Closes the encoder at the rear of a 40 mm square motor and lets its lead out upward. Distances run rearward from the joint, angles from the top.

- Shield in front: spigot 34.75 mm across, 4.5 long, with a 1.5 mm O-ring in a groove of 32.8 mm root diameter. M2 threads at radius 20.35 (30, 120, 240, 330°), 4.6 deep, for 20 mm screws.
- Corners: an M4 screw and its driver pass along each, 23 mm from the axis, with a 7 mm head.
- Inside: a board 32.6 mm across, its back at 11.6; the lead's loop reaches 17.9.
- Gland: M10 × 1, thread 10 long, hexagon 13 across, axis at 12. It may seat up to 38 mm above the motor's axis.
- Length: 30 mm at most.
- IP65; the lead gets tugged.
- 30,000 a year.

There is little load here but plenty of shape, so this is a moulding in flame-retardant PA6-GF30. It is 20 mm long: 18 mm of room for the lead's loop and a 2 mm end wall.

Its outline is the 40 mm square with corner recesses of 3.75 mm radius, which clear the M4 heads by 0.25 mm. The 35 mm bore squeezes the O-ring to 1.1 mm, 27 %. A thick cord suits a moulded bore, whose size scatters more than a turned one.

The gland needs more thread than the wall has. A turret 15 mm across rises to 30 mm above the axis, with 2.5 mm of plastic round the thread. One slide forms it, and it is tapped 11.6 mm deep. A small cove eases its foot.

Beside the recesses are eight lobes. Four take the screws, whose heads sit in notches 2.4 mm deep, so 2.4 mm of screw enters the shield. The other four are hollowed, which avoids sink marks.

The model, in build123d:

```python
"""Encoder cover.

z = 0 is the joint and z points to the rear; +x is the motor's top.
LENGTH, SHIELD_END and TURRET_AT run from the motor's mounting face, 62 mm ahead of the joint.
"""

import math
from build123d import *

SQUARE = 40
LENGTH = 82
RECESS = 7.5  # corner recesses: room for the heads of M4 mounting screws
RECESS_R = 3.75
LOBE_R = 1
LOBE_CIRCLE = 20.35  # radius of the screws in the lobes beside the recesses
BODY_SCREW_ANGLES = (60, 150, 210, 300)
COVER_SCREW_ANGLES = (30, 120, 240, 330)
LEAD_IN = 0.4
DRAFT = 1
PLASTIC_DRAFT = 0.5
M2_CLEAR = 2.2
SHIELD_END = 62
COVER_BORE = 35
COVER_L = LENGTH - SHIELD_END
COVER_WALL = 2
COVER_NOTCH = (2.3, 2.4)  # radius, depth
LOBE_CORE_D = 2.6  # hollows the four lobes that take no screw
TURRET_AT = 74
TURRET_D = 15
TURRET_BLEND = 0.6
TURRET_TOP = 30  # from the axis
TURRET_THREAD = 11.6  # all the turret has room for: ten turns bear a hundred times the pull of the lead
SIGNAL_GLAND = (10, 1, 10, 13, 3, 12.4, 2.5, 6.4, 5.3)
UP = (Align.CENTER, Align.CENTER, Align.MIN)
DOWN = (Align.CENTER, Align.CENTER, Align.MAX)


def polar(radius, angle, z=0):
    return (radius * math.cos(math.radians(angle)), radius * math.sin(math.radians(angle)), z)


def slope(angle):
    return math.tan(math.radians(angle))


def half_section(points):
    """The half section (radius, z) of a round piece."""
    with BuildSketch(Plane.XZ) as section:
        Polygon(*points, align=None)
    return section.sketch


def tapped_hole(thread, tapped, drilled, point=118):
    """A blind tapped hole from z = 0 down."""
    d, pitch = thread
    core = (d - pitch) / 2
    with BuildPart() as hole:
        revolve(half_section([(0, 0), (d / 2, 0), (d / 2, -tapped), (core, -tapped), (core, -drilled), (0, -drilled - core * slope(90 - point / 2))]), Axis.Z)
    return hole.part


def frame_outline():
    """The square with recessed corners that housing, rear shield and cover share."""
    with BuildSketch() as outline:
        Rectangle(SQUARE, SQUARE)
        with GridLocations(SQUARE, SQUARE, 2, 2):
            RectangleRounded(2 * RECESS, 2 * RECESS, RECESS_R, mode=Mode.SUBTRACT)
        fillet([v for v in outline.vertices() if max(abs(v.X), abs(v.Y)) > SQUARE / 2 - 0.01], LOBE_R)
    return outline.sketch


def head_notches(angles, radius):
    """Corner notches in the lobes, for the heads of the screws at these angles."""
    size = 4 * radius
    with BuildSketch() as notches:
        for x, y, _ in (polar(LOBE_CIRCLE, a) for a in angles):
            with Locations((x + math.copysign(size / 2 - radius, x), y + math.copysign(size / 2 - radius, y))):
                RectangleRounded(size, size, radius)
    return notches.sketch


TURRET = Plane((TURRET_TOP, 0, TURRET_AT - SHIELD_END), x_dir=(0, 1, 0), z_dir=(1, 0, 0))
TURRET_DEPTH = TURRET_TOP - COVER_BORE / 2 + 1.5  # from its top, through the wall


def turret_blend():
    """The cove round the turret's foot; z = 0 is the turret's top."""
    root = SQUARE / 2 - TURRET_TOP - COVER_L * slope(PLASTIC_DRAFT)
    wall, rim = TURRET_D / 2, TURRET_D / 2 - root * slope(DRAFT) + TURRET_BLEND
    with BuildPart() as blend:
        with BuildSketch(Plane.XZ):
            Polygon((0, root - 0.5), (rim, root - 0.5), (rim, root), (wall, root + 2 * TURRET_BLEND), (0, root + 2 * TURRET_BLEND), align=None)
            with Locations((rim + 0.1, root + TURRET_BLEND + 0.1)):
                Circle(TURRET_BLEND + 0.1, mode=Mode.SUBTRACT)
        revolve(axis=Axis.Z)
    return blend.part


def cover_moulding():
    seat, inside = COVER_L - COVER_NOTCH[1], COVER_L - COVER_WALL
    foot = TURRET_TOP - SQUARE / 2 + 1
    with BuildPart() as cover:
        extrude(frame_outline(), amount=COVER_L, taper=PLASTIC_DRAFT)
        with Locations(TURRET):
            Cone(TURRET_D / 2 + foot * slope(DRAFT), TURRET_D / 2, foot, align=DOWN)
            add(turret_blend())
        split(bisect_by=Plane.XY.offset(COVER_L), keep=Keep.BOTTOM)
        with BuildSketch(Plane.XZ) as room:
            Polygon((0, 0), (COVER_BORE / 2 + LEAD_IN, 0), (COVER_BORE / 2, LEAD_IN), (COVER_BORE / 2 - inside * slope(PLASTIC_DRAFT), inside), (0, inside), align=None)
            fillet([v for v in room.vertices() if v.X > 1 and v.Y > inside - 0.01], COVER_WALL / 2)
        revolve(axis=Axis.Z, mode=Mode.SUBTRACT)
        with BuildSketch(Plane.XY.offset(seat)):
            add(head_notches(COVER_SCREW_ANGLES, COVER_NOTCH[0]))
        extrude(amount=COVER_NOTCH[1], taper=-DRAFT, mode=Mode.SUBTRACT)
        with Locations(*[polar(LOBE_CIRCLE, a) for a in COVER_SCREW_ANGLES]):
            Cone(M2_CLEAR / 2 + seat * slope(PLASTIC_DRAFT), M2_CLEAR / 2, seat, align=UP, mode=Mode.SUBTRACT)
        with Locations(*[polar(LOBE_CIRCLE, a) for a in BODY_SCREW_ANGLES]):
            Cone(LOBE_CORE_D / 2, LOBE_CORE_D / 2 - inside * slope(PLASTIC_DRAFT), inside, align=UP, mode=Mode.SUBTRACT)
        core = (SIGNAL_GLAND[0] - SIGNAL_GLAND[1]) / 2 - 0.1
        with Locations(TURRET):
            Cone(core - TURRET_DEPTH * slope(PLASTIC_DRAFT), core, TURRET_DEPTH, align=DOWN, mode=Mode.SUBTRACT)
    return cover.part


with BuildPart() as cover:
    add(cover_moulding())
    with Locations(TURRET):
        add(tapped_hole(SIGNAL_GLAND[:2], TURRET_THREAD, TURRET_DEPTH), mode=Mode.SUBTRACT)

result = cover.part
```
